- Purpose: holds a ball bearing that keeps a long drive tube from whirling inside an aluminium robot forearm.
- Datum: the forearm's rear face, distances inward.
- Forearm bore: 100 mm diameter, 18 mm deep, ending in a conical shoulder of 118° included angle that narrows to 94 mm. Beyond it the forearm is open.
- A reducer's pilot, a ring with a 63 mm hole, later fills the first 5 mm of the bore.
- Bearing: 6008, 40 × 68 × 15 mm, put in from the rear.
- Through the bearing runs a 40 mm collar, 20 mm long and centred on it, at up to 3,720 rpm. It slides lengthwise as the forearm warms.
- Load: under 50 N radially, plus residual imbalance.
- Must stay tight from a cold start to running warmth.
- 400 a year.

The forearm is aluminium, so the sleeve is too. Both then grow alike, and the 0.04 mm press fit at 100 mm stays tight when warm.

The bearing's ring is steel, and its 68 mm seat grows away from it by 0.0008 mm per °C. The press fit drawn there is 0.01 mm, and pressing the sleeve in closes the seat by some 0.02 mm more. All of that is gone about 40 °C above assembly, so in a forearm at 60 °C the press fit alone would let the ring creep. The ring is therefore also bonded in with retaining compound, which holds it when warm. The seat is left bare for this, and seat and ring are degreased first.

A drill-shaped bore has no flat floor to stop on. The sleeve's inner end is therefore a matching cone that seats on the shoulder. Its rear face then lies 5.5 mm inside the forearm, and the reducer's pilot, 0.5 mm away, keeps sleeve and bearing in without screws.

The bearing seat is 15 mm deep. A 1 mm recess of 61 mm diameter behind it keeps the turning inner ring off the wall. The last 4 mm form that wall, with a 42 mm hole that clears the collar by 1 mm all round.

It is turned from bar. Outside and bearing seat are finished in one chucking, because their concentricity is what keeps the tube running true.

CAD program (OpenSCAD, mm):

```openscad
// Middle sleeve; z = 0 is its rear face, 5.5 mm inside the forearm's rear face, and z runs inward.

$fn = 192;

TIGHT = 0.04;
GRIP = 0.01;  // press fit of the bearing's outer ring, which is also bonded into its seat with retaining compound
B6008_BORE = 40;
B6008_OUTSIDE = 68;
B6008_WIDTH = 15;
END_FLOAT = 0.5;
REDUCER_4_PILOT_D = 100;
PILOT_H = 5;
ROLL_X = 566;
PILOT_4_DEPTH = 18;
MID_SLEEVE_L = 20;
MID_SHOULDER_D = 61;

MID_X = ROLL_X + PILOT_H + END_FLOAT;
MID_R = (REDUCER_4_PILOT_D + TIGHT) / 2;
MID_HOLE = B6008_BORE / 2 + 1;
MID_SEAT_L = ROLL_X + PILOT_4_DEPTH - MID_X;
MID_SEAT_R = (B6008_OUTSIDE - GRIP) / 2;
EDGE_C = 0.5;  // chamfers of the rear face
HOLE_C = 3;    // chamfer of the front hole

// The (radius, height) outline
MID_SLEEVE = [
    [MID_SEAT_R, EDGE_C],
    [MID_SEAT_R + EDGE_C, 0],
    [MID_R - EDGE_C, 0],
    [MID_R, EDGE_C],
    [MID_R, MID_SEAT_L - 0.2],
    [MID_R - 12.9, MID_SLEEVE_L],
    [MID_HOLE + HOLE_C, MID_SLEEVE_L],
    [MID_HOLE, MID_SLEEVE_L - HOLE_C],
    [MID_HOLE, B6008_WIDTH + 1],
    [MID_SHOULDER_D / 2, B6008_WIDTH + 1],
    [MID_SHOULDER_D / 2, B6008_WIDTH],
    [MID_SEAT_R, B6008_WIDTH]
];  // it stops on its cone; the reducer's pilot keeps it and its bearing in

rotate_extrude()
    polygon(MID_SLEEVE);
```
